This part joins a robot's head to the turning flange of its neck. Heights are from that flange's top face.

Below: the flange is 80 mm across, with a 28 mm centring bore 3.5 deep and four M5 threads on a 65 mm circle. The same screws clamp a 2 mm cover disc with a 52.5 mm hole on top of your part's foot.

Above: the 3 kg head comes down as one unit on two upright cheeks, each 8 thick and 30 wide. Their inner faces are 46 apart and their feet stand at height 16. Each has an M5 screw at height 30, and a 5 mm pin at height 55 that sticks 8 mm inward. The tilt shaft crosses at height 98.

The head's cables pass down the middle and need 22 mm. A hand may twist the head with 17 N m, or push it with 100 N at height 122. 100 a year.

Nearly everything here is round about one axis, so the post is turned from 6061-T6 bar, and only the flats and a slot are milled. Aluminium keeps weight off the top of the robot.

The foot is 80 across and 8 thick, with a 27.95 spigot 3 long that centres it. The column is 52 across, small enough for the cover disc to drop over.

Two flats 46 apart begin at height 16. Each ends in a ledge up to 3 mm deep, and the cheeks stand on these, so the screws do not carry the head's weight. With the 22 bore, 12 mm of wall is left at the flats for the M5 threads.

The column ends at 62, just above the pins. One slot, 5.04 wide and 10 deep, runs across the top and catches both pins as the head comes down; 1 mm bevels lead them in. Twisted with 17 N m, each pin presses with 17 / 0.038 = 447 N, or about 11 MPa over 8 x 5 mm. The 100 N push adds only about 1 MPa in the column.

The part in FreeCAD (millimetres):

```python
"""Neck post. The head drops on it as one unit: the cheeks stand on the ends of the flats, and their pins lie in the slot."""

import FreeCAD as App
import Part
from FreeCAD import Vector
from math import cos, radians, sin

X, Y, Z = Vector(1, 0, 0), Vector(0, 1, 0), Vector(0, 0, 1)


def polar(r, angle):
    """A point at an angle from the front, toward +x."""
    return r * sin(radians(angle)), -r * cos(radians(angle))


def bolt_circle(d):
    return [polar(d / 2, a) for a in (45, 135, 225, 315)]


CABLE_BORE = 22
FLANGE_D = 80
FLANGE_PCD = 65
FLANGE_Z = 978
PILOT = (28, 3)
NECK_D, NECK_FLATS, NECK_FLANGE_T, NECK_H = 52, 46, 8, 62
CHEEK_Z = 994
CHEEK_SCREW_Z = 1008
NECK_SLOT = (5.04, 10)
NECK_LEAD = 1
SIDES = [App.Placement(Vector(), App.Rotation(Z, a)) for a in (0, 180)]  # left and right, or front and rear
CLEAR = {3: 3.4, 4: 4.5, 5: 5.5, 6: 6.6, 8: 9}  # ISO 273


def holes(places, d, depth):
    """Cylinders down each place's -z, to the depth given."""
    cutters = []
    for place in places:
        cutter = Part.makeCylinder(d / 2, depth)
        cutter.Placement = place * App.Placement(Vector(0, 0, -depth), App.Rotation(Z, 37))
        cutters.append(cutter)
    return cutters


def polygon(points):
    """A face from its corners."""
    return Part.Face(Part.makePolygon(points + points[:1]))


def turned(outline):
    """A solid of revolution about z from (diameter, z) corners."""
    return polygon([Vector(d / 2, 0, z) for d, z in outline]).revolve(Vector(), Z, 360)


NECK_OUTSIDE = [(PILOT[0] - 1.05, -PILOT[1]), (PILOT[0] - 0.05, 0.5 - PILOT[1]), (PILOT[0] - 0.05, 0), (FLANGE_D, 0), (FLANGE_D, NECK_FLANGE_T), (NECK_D, NECK_FLANGE_T), (NECK_D, NECK_H - 1), (NECK_D - 2, NECK_H)]
CHEEK_HOLES = [side * App.Placement(Vector(NECK_FLATS / 2, 0, CHEEK_SCREW_Z - FLANGE_Z), App.Rotation(Y, 90)) for side in SIDES]

flat, slot, seat, lead = NECK_FLATS / 2, NECK_SLOT[0] / 2, CHEEK_Z - FLANGE_Z, NECK_H - NECK_LEAD
post = turned(NECK_OUTSIDE + [(CABLE_BORE, NECK_H), (CABLE_BORE, -PILOT[1])])

outline = [(flat, seat), (NECK_D, seat), (NECK_D, NECK_H), (flat - NECK_LEAD, NECK_H), (flat, lead)]
beside = polygon([Vector(x, -NECK_D, z) for x, z in outline]).extrude(Y * (2 * NECK_D))
for side in SIDES:
    post = post.cut(beside.transformed(side.toMatrix()))

half = [(slot, NECK_H - NECK_SLOT[1]), (slot, lead), (slot + NECK_LEAD, NECK_H)]
outline = half + [(-y, z) for y, z in reversed(half)]
post = post.cut(polygon([Vector(-NECK_D, y, z) for y, z in outline]).extrude(X * (2 * NECK_D)))

bolts = [App.Placement(Vector(x, y, NECK_FLANGE_T), App.Rotation()) for x, y in bolt_circle(FLANGE_PCD)]
for hole in holes(bolts, CLEAR[5], NECK_FLANGE_T) + holes(CHEEK_HOLES, 5, NECK_FLATS / 2 - 5):
    post = post.cut(hole)

result = post.removeSplitter()
Part.show(result)
```
